Yearly need: 500,000. Most go into the arms of a toy robot, where two cross-axle ends point at each other along a row, and a pin crosses the row halfway between them. This piece links all three.

From the pin's axis, the shoulders of the axle ends stand 12.0 mm away on each side. Each end is 6.8 mm long and 4.6 mm across, with arms 1.85 mm wide one way and 1.75 mm the other. The pin needs a 4.8 mm hole, 7.8 mm long, with a 6.2 x 0.8 mm recess at each face for its collar or barbs.

Neighbouring beams leave 4.1 mm from the row's axis on every side. A child may pull along the row with up to 40 N, and must be able to take it apart by hand.

The pin hole sets the middle: a ring 7.6 mm across and 7.8 mm high, within the 4.1 mm on each side. From it, a tube runs each way to 11.9 mm, just short of the shoulders.

Each tube has a blind cross socket 7.0 mm deep, enough for the 6.8 mm end. The socket grips only near its floor and guides elsewhere, so it pushes on easily. Its floor leaves 1.8 mm to the pin's recess. The tubes are 7.2 mm round with flats 6.7 mm apart, and the wall outside the arms' tips is still about 0.9 mm.

ABS is strong enough: 40 N on some 19 mm² beside the pin hole is about 2 MPa. The mould's halves form the ring and its hole, and a side core from each end forms a socket.

CAD program (build123d, mm):

```python
"""Connector. A ring between two axle sockets."""

from functools import cache
from math import radians, tan
from build123d import *

PITCH = 8
GAP = 0.1                       # each piece stops this short of its grid cell
THICK = PITCH - 2 * GAP         # a beam along its holes
WIDE = 7.4                      # a beam across its holes
HALF, ROUND = THICK / 2, WIDE / 2
HOLE = 4.8
RECESS_D, RECESS, SEAT = 6.2, 0.8, 1.45
ARM = 1.8
WAIST_RAMP, WAIST_EASE = 1, 0.08        # the waist is short, so that a hand can push an axle through
STUB = 6.8                      # length of a moulded-on axle end
DRAFT, FINE_DRAFT = 1, 0.6      # beams and holes taper from the parting
SLOPE = tan(radians(DRAFT))


def outline(points):
    with BuildSketch() as sketch:
        Polygon(*points, align=None)
    face = sketch.sketch.face()
    return face if face.normal_at().Z > 0 else -face


def turned(points):
    """A solid of revolution about Z through (radius, height)."""
    with BuildPart() as part:
        revolve(Plane.XZ * outline(points), Axis.Z)
    return part.part


def both_ends(points):
    return [*points, *[(r, -z) for r, z in reversed(points) if z]]


@cache
def cross(arm=ARM, across=HOLE):
    a, b = arm / 2, across / 2
    return outline([(b, a), (a, a), (a, b), (-a, b), (-a, a), (-b, a), (-b, -a), (-a, -a), (-a, -b), (a, -b), (a, -a), (b, -a)])


@cache
def pin_hole(length=THICK):
    """Parallel in its middle, where the pin grips, and drafted beyond."""
    land, end = length / 2 - RECESS, length / 2 + GAP
    seat = min(SEAT, land / 2)
    return turned(both_ends([(0, end), (RECESS_D / 2 + 0.02, end), (RECESS_D / 2, land), (HOLE / 2 + SLOPE * (land - seat), land), (HOLE / 2, seat)]))


@cache
def cross_core(length, waist=0.0):
    """A cross hole from its waist at z = 0. The waist grips, a ramp leads into it, and the rest guides."""
    draft = 2 * tan(radians(FINE_DRAFT))
    rows = [(z, ease, draft * (z - waist)) for z, ease in ((waist, 0), (waist + WAIST_RAMP, WAIST_EASE), (length, WAIST_EASE))]
    with BuildPart() as part:
        if waist:
            extrude(cross(), waist)
        loft([Pos(0, 0, z) * cross(ARM + ease + more, HOLE + more) for z, ease, more in rows], ruled=True)
    return part.part


@cache
def axle_socket(depth=STUB + 0.2):
    """A blind cross hole with its mouth at z = 0."""
    return Pos(0, 0, -depth) * cross_core(depth + GAP, 0.8)


ALONG_X = Plane(origin=(0, 0, 0), x_dir=(0, 0, 1), z_dir=(1, 0, 0)).location       # turns a feature's Z onto X

reach = 1.5 * PITCH - GAP
with BuildPart() as connector:
    with BuildSketch():
        Circle(ROUND + 0.1)
    extrude(amount=HALF, both=True, taper=DRAFT)
    with BuildSketch(Plane.YZ):
        Circle(3.6)
        Rectangle(6.7, 6.7, mode=Mode.INTERSECT)
    extrude(amount=reach, both=True)
    add(pin_hole(), mode=Mode.SUBTRACT)
    add([Rot(0, 0, a) * Pos(reach, 0) * ALONG_X * axle_socket() for a in (0, 180)], mode=Mode.SUBTRACT)

result = connector.part
```
